- One sits on each side of a strut's bearing eye. It keeps the bearing in the middle of its fork and dirt out of the eye.
- Datum: the bearing's middle plane. The pin through everything is 39.98 mm in diameter.
- The bearing's inner ring ends at 14 mm, with a shoulder 49 mm across. Its outer ring must stay untouched.
- A circlip beside the bearing reaches inward to a diameter of 64 mm.
- The eye's bore is 80 mm and its face lies at 30 mm; the fork's wall lies at 33 mm.
- The eye tilts slightly on its bearing. Side loads are small.
- Dusty factory air.
- 800 a year.

The ring has to touch the inner ring only, yet cover the whole bore. That gives a top-hat shape: a narrow hub towards the bearing and a wide flange outside.

The hub is 49 mm across, the same as the inner ring's shoulder, and passes the circlip with 7.5 mm to spare. The flange is 79 mm across and 4 mm thick. It sits 1.8 mm inside the eye's bore with a gap of 0.5 mm all round, which lets the eye tilt about 1° before they touch.

The whole ring is 18.2 mm long. It ends 32.2 mm from the middle, so 0.8 mm remains to the fork's wall for assembly. The 40.1 mm bore slides over the pin by hand.

I turn it from tempered 42CrMo4 tube, which wastes little metal in the bore and stands up to the bearing ring's hard edge. Blackening is enough protection.

The part in FreeCAD (millimetres):

```python
"""Rod thrust ring. z = 0 is the flange's outer face, 32.2 mm from the bearing's middle plane; z runs towards the bearing."""

import FreeCAD as App
import Part
from FreeCAD import Vector

EYE_GAP = 64.4
BEARING_BORE, BEARING_OUTER, BEARING_WIDTH = 40, 80, 28
RING_SHOULDER = 4.5
THRUST_FLANGE_T = 4

bore, rim = BEARING_BORE / 2, BEARING_OUTER / 2 - 0.5
length = (EYE_GAP - BEARING_WIDTH) / 2

flange = Part.makeCylinder(rim, THRUST_FLANGE_T)
shoulder = Part.makeCylinder(bore + RING_SHOULDER, length)
hole = Part.makeCylinder(bore + 0.05, length + 2, Vector(0, 0, -1))
ring = flange.fuse(shoulder).cut(hole).removeSplitter()

result = ring
Part.show(result)
```
